Operators of a small quadcopter sometimes add a stripped 30 g action camera above its nose. This part carries it. Datum: the deck's top, the craft's centreline, and y rearward from midway between the motor lines; mm.

- The camera has two fingers of radius 5, up to 3 thick, centred at x = ±3. They turn on an M3 bolt to set the angle.
- The bolt is tightened with one tool.
- Deck screws, M2: (±12.75, −71) and (±11.5, −41.5), with heads 3.5 across and 1.3 high.
- The room kept for a battery begins 3 above the deck, from y = −40.3 rearward, partly over the rear screws.
- The craft's own camera lens, 18.5 across, tilts up to 0.6 above the deck at y = −68.8 and must stay free.
- A hard landing loads the bolt with about 3 N.
- 300 a year, no tooling.

With no tooling and a light load, the mount is printed in PA12 powder, which forms lugs, slots and nut pocket in one piece.

Three lugs, 2.8 mm thick and 6 mm apart, leave 3.2 mm gaps for the camera's fingers. The bolt is only 5.5 mm above the deck, to keep the camera low. A finger of radius 5 then sweeps to 0.5 mm above the deck, below the top of the 1.5 mm base. The gaps are therefore cut right through the base.

The base is 1.5 mm thick because of the battery: with a 1.3 mm screw head the stack is 2.8 mm high, and 3 mm is free.

At the front the base is notched 19.6 mm wide for the lens. The foot of the middle lug still ends close behind the raised lens, so its lower front edge is bevelled by 1 mm. A 9 mm boss on one outer lug traps the M3 nut, so one tool tightens the bolt.

CAD program (CadQuery, mm):

```python
"""Action mount. Three lugs for a stripped action camera with fingers of radius 5, on an M3 bolt; origin on the deck."""

import math

import cadquery as cq

PRINT_CLEAR = 2.4  # for an M2 screw in a printed fitting
M3_NUT_AF, M3_NUT_H = 5.5, 2.4  # ISO 4032 M3
FITTING_T = 1.5  # flanges of the printed fittings
NOSE_POST = (12.75, -71.0)
FRONT_POST = (11.5, -41.5)
NOSE_Y = -74.2
NOSE_HALF = 15.8
PRINT_PLAY = 0.3  # between a printed fitting and what it holds or stands under
LENS_NOTCH_HALF = 9.8
NOSE_WINDOW = (0, -50.5, 15, 9, 2)  # windows are (x, y, width, length, radius)
LUG_Y, LUG_R, LUG_T, LUG_PITCH, LUG_HOLE, LUG_BASE_END, LUG_BOSS_D = -62.5, 5.0, 2.8, 6.0, 3.2, -38.3, 9.0
LUG_RISE, LUG_SLOT_END = LUG_R + 0.5, LUG_Y + 4  # the action camera's fingers turn clear of the deck and the base
LUG_BEVEL = 1.0  # under the middle lug, where the lens rises at full tilt


def pairs(*points):
    """Each point of the left side, and its twin on the right."""
    return [(side * x, y) for x, y in points for side in (1, -1)]


def both_sides(half):
    return half + [(-x, y, r) for x, y, r in reversed(half)]


front = LUG_Y - LUG_R
corners = both_sides([(LENS_NOTCH_HALF, front - 0.2, 1.5), (LENS_NOTCH_HALF, NOSE_Y, 2.5), (NOSE_HALF, NOSE_Y, 3), (NOSE_HALF, LUG_BASE_END, 5)])
base = cq.Workplane("XY").polyline([c[:2] for c in corners]).close().extrude(FITTING_T)
for x, y, radius in corners:
    base = base.edges("|Z").edges(cq.selectors.NearestToPointSelector((x, y, FITTING_T / 2))).fillet(radius)

x, y, width, length, radius = NOSE_WINDOW
window = cq.Workplane("XY").center(x, y).rect(width, length).extrude(FITTING_T).edges("|Z").fillet(radius)
screws = cq.Workplane("XY").pushPoints(pairs(NOSE_POST, FRONT_POST)).circle(PRINT_CLEAR / 2).extrude(FITTING_T)
slots = (  # the slots go through the base, down to the deck
    cq.Workplane("XY")
    .pushPoints(pairs((LUG_PITCH / 2, LUG_SLOT_END - LUG_R)))
    .rect(LUG_PITCH - LUG_T, 2 * LUG_R)
    .extrude(FITTING_T)
)
base = base.cut(window).cut(screws).cut(slots)
base = base.edges("|X").edges(cq.selectors.NearestToPointSelector((0, front, 0))).chamfer(LUG_BEVEL)

lug = (
    cq.Workplane("YZ")
    .polyline([(front, FITTING_T), (LUG_Y + LUG_R + 2, FITTING_T), (LUG_Y + LUG_R - 0.5, LUG_RISE + LUG_R), (front, LUG_RISE + LUG_R)])
    .close()
    .extrude(LUG_T / 2, both=True)
    .edges("|X and >Z")
    .fillet(LUG_R)
    .faces(">X")
    .workplane(origin=(0, LUG_Y, LUG_RISE))
    .hole(LUG_HOLE)
)

boss = (  # a boss that traps the bolt's nut
    cq.Workplane("YZ", origin=(LUG_PITCH + LUG_T / 2, LUG_Y, LUG_RISE))
    .circle(LUG_BOSS_D / 2)
    .polygon(6, (M3_NUT_AF + PRINT_PLAY) / math.cos(math.pi / 6))
    .extrude(M3_NUT_H)
)

result = base
for k in (-1, 0, 1):
    result = result.union(lug.translate((k * LUG_PITCH, 0, 0)))
result = result.union(boss)
```
